- Closes the outer end of a survey drone's left wing. It is the first thing to hit a gatepost or the ground.
- Datum: main spar axis at the wing panel's end face; distances in mm.
- Panel: its section there is 186 long, from 35 ahead to 151 aft, 12.5% thick with 3% camber, chord plane 6 below the datum. The outer surfaces must meet flush.
- Spars: carbon tubes of 11.8 mm at the datum and 7.8 mm at 75 aft. Both stick out 22 from the panel.
- Load: about 6 N of lift at 3 g, plus knocks.
- Room: the aircraft's span limit leaves 107 outward.
- Sun and dust; 60 a year.

A knock matters more here than 6 N of lift, so I choose sintered PA12, which is tough and has no weak layers to split. The tip is 107 mm long. Its leading edge sweeps back until the chord is 113 mm, and the end rises 10 mm.

The shell is 0.8 mm thick, but the swept leading edge is left thicker, since that is where a post strikes. The end wall is at least 1.2 mm.

Both spars plug into sleeves with 0.8 mm walls. The sleeves are 22 mm long, as far as the spars reach, and open at the far end, so that no spar touches bottom before the tip closes on the panel. A 0.9 mm rib gives the bonding face, and one web stiffens the flat rear part.

A closed shell would keep its powder. Two 12 mm holes in the rib empty the main room, and a 6 mm hole empties the space behind the web.

The part in CadQuery (millimetres):

```python
"""Left wing tip. x runs outward, y aft and z up; the brief's datum lies at (693, 405, 6)."""

import math
import cadquery as cq

WALL = 0.8  # sintered nylon
RIB = 0.9
EDGE_R = 0.6  # trailing edges
SLIDE = 0.2  # on diameter, round rods and tubes
LEAD_IN = 0.5  # chamfer of the mouth of a rod's bore
FLANGE_T = 1.2
# Each line is (y at x = 0, sweep); thickness and camber are shares of the chord
LEADING, TRAILING = (321.5, 4), (617, -5)
THICKNESS, CAMBER = 0.125, 0.03
TIP_SEAM = 693
TIP_ROWS = [(715, 373, 555, 0.3), (738, 381, 555, 1.5), (760, 396, 556, 3.5), (780, 416, 559, 6), (793, 437, 562, 8.5), (800, 451, 564, 10)]  # x, both edges, rise
SPAR_Z, OUTER_SPARS = 6, [(405, 12), (480, 8)]  # y, nominal size
OUTER_SPAR_END = 715
SERVO_DUCT_Y = 452.5
FAR = 1500


def swept(line, x):
    return line[0] + x * math.tan(math.radians(line[1]))


def foil_point(leading, trailing, q):
    """A point of the four-digit section: q runs from 1 at the upper trailing edge through 0 at the nose to -1."""
    chord, t = trailing - EDGE_R - leading, q * q
    half = 5 * THICKNESS * chord * (0.2969 * abs(q) - 0.126 * t - 0.3516 * t**2 + 0.2843 * t**3 - 0.1036 * t**4) + EDGE_R * t
    mean = CAMBER * chord * (1 - ((t - 0.4) / (0.4 if t < 0.4 else 0.6)) ** 2)
    return cq.Vector(0, leading + chord * t, mean + math.copysign(half, q))


def foil_section(x, leading, trailing, rise=0, inset=0):
    """The section at x; with an inset, the room inside it, which ends where the skins nearly meet."""
    end = math.sqrt(1 - (inset - 0.1) / (1.17 * THICKNESS * (trailing - leading))) if inset > 0 else 1
    shares = [(math.sin(math.pi * k / 24) + k / 12) / 2 for k in range(-12, 13)]
    points = []
    for q in (-end * share for share in shares):
        run = (foil_point(leading, trailing, q - 1e-4) - foil_point(leading, trailing, q + 1e-4)).normalized()
        points.append(foil_point(leading, trailing, q) + cq.Vector(x, -run.z * inset, run.y * inset + rise))
    skin = cq.Edge.makeSpline(points, parameters=shares)
    if inset:
        tail = cq.Edge.makeLine(points[-1], points[0])
    else:
        middle = (points[0] + points[-1]) * 0.5 + cq.Vector(0, 0.85 * EDGE_R, 0)
        tail = cq.Edge.makeThreePointArc(points[-1], middle, points[0])
    return cq.Wire.assembleEdges([skin, tail])


def peg(x, y, z, d, length):
    """A cylinder that starts at the point and runs outward."""
    return cq.Workplane("YZ", origin=(x, y, z)).circle(d / 2).extrude(length)


def spar_bore(x, y, z, d, depth):
    """The bore that a spar enters at x, with its mouth chamfered."""
    r = d / 2
    return (
        cq.Workplane("XY", origin=(x, y, z))
        .polyline([(0, 0), (0, r + LEAD_IN), (LEAD_IN, r), (depth, r), (depth, 0)])
        .close()
        .revolve(360, (0, 0), (1, 0))
    )


TIP_RIB_HOLES = [(433.5, SPAR_Z, 12), (SERVO_DUCT_Y, SPAR_Z, 12), (508, 4, 6)]  # y, z, diameter


def tip_body(rows):
    return cq.Workplane(obj=cq.Solid.makeLoft([foil_section(*row) for row in rows]))


def tip_room(rows):
    """The room in a tip, which leaves its swept leading edge thicker than the rest of the shell."""
    sections = [foil_section(x, leading + min(k, 2), trailing, rise, WALL) for k, (x, leading, trailing, rise) in enumerate(rows)]
    start, end = rows[0][0] + RIB, rows[-1][0] - FLANGE_T
    limits = cq.Workplane("YZ", origin=(start, 0, 0)).rect(2 * FAR, 2 * FAR).extrude(end - start)
    return cq.Workplane(obj=cq.Solid.makeLoft(sections)).intersect(limits)


def wing_tip():
    rows = [(TIP_SEAM, swept(LEADING, TIP_SEAM), swept(TRAILING, TIP_SEAM), 0), *TIP_ROWS]
    depth = OUTER_SPAR_END - TIP_SEAM

    room = tip_room(rows)
    for y, d in OUTER_SPARS:
        room = room.cut(peg(TIP_SEAM, y, SPAR_Z, d + SLIDE + 2 * WALL, depth))
    room = room.cut(cq.Workplane("YZ", origin=(TIP_SEAM, OUTER_SPARS[1][0] + 18, 0)).rect(WALL, 80).extrude(FAR))

    tip = tip_body(rows).cut(room)
    for y, d in OUTER_SPARS:
        tip = tip.cut(spar_bore(TIP_SEAM, y, SPAR_Z, d + SLIDE, depth + 0.5))
    # Holes through the rib, which let the powder out
    for y, z, d in TIP_RIB_HOLES:
        tip = tip.cut(peg(TIP_SEAM - 2, y, z, d, 4))
    return tip


result = wing_tip()
```
